A mower's blade bar has to be centred and driven by its spindle, and wet grass must not wind into the spindle's seal.

Heights are from the spindle's mounting face, up positive.

- Shaft: 25 mm diameter, ending at −82 mm, with an 8 × 7 × 22 mm key centred at −68.5 mm.
- The lower bearing's inner ring ends at −53 mm and is clamped by this part.
- Seal: runs on a 38 mm diameter from −60.8 to −53.8 mm.
- Fixed housing barrel: 88 mm diameter, ending at −63 mm.
- Blade bar: 8 mm thick, top face at −78 mm, centre hole 36.3 mm, two M10 × 20 screws 36 mm from the axis. An M12 bolt and washer clamp it from below.
- Torque 26 N m at peak, at 2,400 r/min.
- 300 a year.

One turned piece in C45 does the centring, driving and sealing, so all its diameters run true to the bore. The neck is 38 mm for the seal lip and reaches up to press on the bearing's inner ring.

Below it is a flange 100 mm across and 10 mm thick, tapped for the two M10 screws. A 36 mm pilot centres the bar. It is 6 mm long in an 8 mm bar, so the washer underneath clamps the bar before it can touch the pilot.

A rim 7 mm high stands around the flange's edge. Its inside diameter is 92 mm, 2 mm clear of the barrel all round, and it overlaps the barrel's end by 2 mm. Grass has to turn a corner to reach the seal.

At 26 N m the key carries 2.1 kN, about 50 MPa on its flank. The cup is milled, the keyway broached and the hub zinc plated, all but the neck. There the seal's lip rubs at 4.8 m/s, and in zinc or soft steel it would soon wear a groove and let water in. So the 38 mm neck is induction hardened to 55 HRC, 1 to 1.5 mm deep, ground to Ra 0.2 to 0.8 µm and masked from the zinc. The hardening comes before the bore is finished and the keyway broached, because the heat can warp the bore and the keyway's corners leave only 2.7 mm of wall. The neck is then plunge ground on a mandrel in the bore, so it still runs true. Its bare steel is greased against rust when the hub goes into the seal.

The model, in CadQuery:

```python
"""Blade hub."""

import cadquery as cq

SIDES = (1, -1)  # the two bar screws stand on either side of the axis, along y
DRIVE_D = 25
KEY_W = 8
KEYWAY_TO = 15.8
LOW_BEARING_Z = -53
SEAL = (38, 62, 7)  # the 38 mm neck is induction hardened to 55 HRC, ground to Ra 0.2 to 0.8 and free of zinc
BLADE_HUB_Z, BLADE_HUB_D, BLADE_HUB_T, PILOT, BAR_SCREW_X = -78, 100, 10, (36, 6), 36

CUP_BOSS_D = 40
CUP = (46, 7)  # inner radius and height of the rim that keeps grass off the seal

top, r, low = BLADE_HUB_Z + BLADE_HUB_T, BLADE_HUB_D / 2, BLADE_HUB_Z - PILOT[1]
bore_r = DRIVE_D / 2

# A solid of revolution about z from corners (radius, z), with the 25 H7 bore and its lead-ins
hub = (
    cq.Workplane("XZ")
    .polyline([
        (bore_r + 0.8, low),
        (PILOT[0] / 2 - 0.5, low),
        (PILOT[0] / 2, low + 0.5),
        (PILOT[0] / 2, BLADE_HUB_Z),
        (r, BLADE_HUB_Z),
        (r, top + CUP[1]),
        (CUP[0], top + CUP[1]),
        (CUP[0], top),
        (CUP_BOSS_D / 2, top),
        (CUP_BOSS_D / 2, top + CUP[1]),
        (SEAL[0] / 2, top + CUP[1]),
        (SEAL[0] / 2, LOW_BEARING_Z - 1),
        (SEAL[0] / 2 - 0.5, LOW_BEARING_Z),
        (bore_r + 0.8, LOW_BEARING_Z),
        (bore_r, LOW_BEARING_Z - 0.8),
        (bore_r, low + 0.8),
    ])
    .close()
    .revolve(360, (0, 0, 0), (0, 1, 0))
)

# DIN 6885 keyway toward +x
keyway = cq.Workplane("XY", origin=(0, 0, low)).box(
    KEYWAY_TO, KEY_W, LOW_BEARING_Z - low, centered=(False, True, False)
)

bar_screws = (
    cq.Workplane("XY", origin=(0, 0, top))
    .pushPoints([(0, s * BAR_SCREW_X) for s in SIDES])
    .circle(5)  # M10
    .extrude(-BLADE_HUB_T)
)

result = hub.cut(keyway).cut(bar_screws)
```
